- Ties together the upper ends of the rollers on a film carriage.
- Datum: the reel's axis, x toward the rear and y toward the load, in the carriage's own frame.
- Reel: 275 mm across and 20 kg, lowered by hand past this part. It may be set down on it by mistake.
- Upright below: a channel of 4 mm sheet, its 80 mm web running from (−279, −31) to (−309, 44), its legs reaching 36 mm toward the reel; welded.
- M6 screws or smaller hold a film gate at (−208, −24), two guide rollers at (−178, −24) and (−182, 102), and a brake roller at (−153, 64).
- Sideways load: 300 N at the brake roller.
- 300 a year.

The plate has to reach four points and still let a full reel pass. I cut it flat from 4 mm S235, with an arc of 140.5 mm radius about the reel's axis. That leaves 3 mm round a new reel.

The sideways load acts in the plate's own plane, where it is very stiff. The thickness is set by a reel put down on the edge: 196 N on the far corner, near (−128, 84), about 145 mm from the neck at the ends of the upright's legs, where the plate is some 95 mm wide. That gives about 112 MPa, under half of the steel's yield of 235 MPa. A 2 mm sheet would reach about 450 MPa and stay bent.

At the upright the outline follows the web and runs about 1 mm past it. All four screw holes are 6.6 mm, with at least 12 mm of plate round them. Every corner is rounded 4 mm, since hands pass here with each new reel. Those radii round the plate only in plan, and edges left as cut could still cut a hand, so the plate is tumbled before it is welded, which breaks them by 0.3 mm.

The model, in build123d:

```python
"""Roof plate."""

from build123d import *

CLEAR = {3: 3.4, 4: 4.5, 5: 5.5, 6: 6.6, 8: 9, 10: 11}  # ISO 273
REEL_D = 275
REEL_GAP = 3
CARRIAGE_T = 4
ROOF_OUTLINE = [(-126, -58), (-128, 84), (-170, 118), (-198, 118), (-212, 66), (-311, 46), (-279, -34), (-228, -34), (-218, -58)]
GATE_BOLT, GUIDE_ROLLER_AT, BRAKE_ROLLER_AT = (-208, -24), (-178, -24), (-153, 64)
EXIT_ROLLER_AT = (-182, 102)  # the second guide roller, nearer the load than the first


def outline(points, radius=0):
    with BuildSketch(mode=Mode.PRIVATE) as sketch:
        with BuildLine():
            Polyline(points, close=True)
        make_face()
        if radius:
            fillet(sketch.vertices(), radius)
    face = sketch.face()
    return face if face.normal_at().Z > 0 else -face


with BuildPart() as plate:
    with BuildSketch() as face:
        add(outline(ROOF_OUTLINE))
        Circle(REEL_D / 2 + REEL_GAP, mode=Mode.SUBTRACT)
        fillet(face.vertices(), CARRIAGE_T)
        with Locations(GATE_BOLT, GUIDE_ROLLER_AT, EXIT_ROLLER_AT, BRAKE_ROLLER_AT):
            Circle(CLEAR[6] / 2, mode=Mode.SUBTRACT)
    extrude(amount=CARRIAGE_T)  # tumbled before welding, to break the cut edges by 0.3

result = plate.part
```
